A remotely driven vehicle needs a mount for two actuators that work its engine's throttle and gear lever. Datum: the first engine bolt, on the engine's side face; x rearward, z up.

- The engine rocks on rubber mounts. That must not move the throttle.
- Engine face: two M8 threads at (0, 0) and (60, 0). The face ends at z = 16, and above that the engine stands back by more than 25 mm. Below z = -26 a round cover stands out past the face.
- Throttle servo: shaft at (40, 123), case 40.4 × 20 mm reaching from x = 9.7 to 50.1. Its flange lies on the engine side and takes M3 screws at x = 5.15 and 54.65, z = 118 and 128. A cable runs to the throttle at (-65, 108).
- Gear actuator: pivots on an 8 mm shoulder screw with an M6 thread at (75, 58), on the outer side. It pushes along x with up to 1,000 N, 10 mm out from the plate. From x = 89, or 88 as it swings, its housing reaches in past the engine face, so the plate must end short of that.
- Oil, heat and vibration; 150 a year.

Bolting both actuators to the engine itself answers the rocking: servo and throttle then move together. A flat plate does it, because every interface lies on one of two parallel faces.

It is S355, laser-cut, drilled and tapped in a jig, then zinc-plated. At 6 mm thick it gives the pivot's M6 screw one diameter of thread without a nut behind it.

The actuator's 1,000 N acts 13 mm from the plate's middle. That 13 N m enters round the screw, not over the plate's whole height. If only the 24 mm round the pivot carried it, less the 6 mm hole, that strip would see 13,000 / (18 × 6² / 6) = 120 MPa, a third of S355's yield strength. In the plate's own plane the pivot is 58 mm above the bolts, so each M8 sees about 970 N from the couple.

The pivot's screw is the tightest spot. At the plate's face it takes 1,000 N × 10 mm = 10 N m, and its thread alone, 4.8 mm at the root, would see about 940 MPa. So its shoulder must stay clamped to the plate. A class 12.9 screw tightened to 12 N m presses with about 10 kN, and the ring between 8 and 6 mm then opens only at about 16 N m. It needs thread lock, because vibration and the actuator's swing would work it loose.

The servo's case passes through a 41 × 20.6 mm window, 0.6 mm larger than itself, and its flange is screwed into tapped M3 holes.

The model, in CadQuery:

```python
"""Control plate. Bolted to the engine, so that its rocking doesn't pull the throttle; it carries the servo and the selector's actuator.

Drawn where it sits in the vehicle: the first engine bolt, the brief's datum, is at x = -55, y = 100, z = 632, and y points away from the engine.
"""

import cadquery as cq

SELECTOR_PIN = (20, 690)
CONTROL_Y = 100
CONTROL_T = 6
CONTROL_BOLTS = [(-55, 632), (5, 632)]
SERVO_AT = (-15, 755)
SERVO_HOLES = [(x, y) for x in (-34.85, 14.65) for y in (-5, 5)]
CLEAR = {3: 3.4, 4: 4.5, 5: 5.5, 6: 6.6, 8: 9, 10: 11, 12: 13}  # clearance holes

sx, sz = SERVO_AT
result = (
    cq.Workplane("XZ", origin=(0, CONTROL_Y, 0))
    .polyline([(-70, 617), (SELECTOR_PIN[0] + 12, 617), (SELECTOR_PIN[0] + 12, 710), (10, 778), (-70, 778)])
    .close()
    .extrude(-CONTROL_T)
    .edges("|Y")
    .fillet(5)
    .pushPoints(CONTROL_BOLTS)
    .hole(CLEAR[8])
    .pushPoints([SELECTOR_PIN])
    .hole(6)
    .pushPoints([(sx - 10.1, sz)])
    .rect(41, 20.6)
    .cutBlind(-CONTROL_T)
    .pushPoints([(sx + x, sz + z) for x, z in SERVO_HOLES])
    .hole(3)
)
```
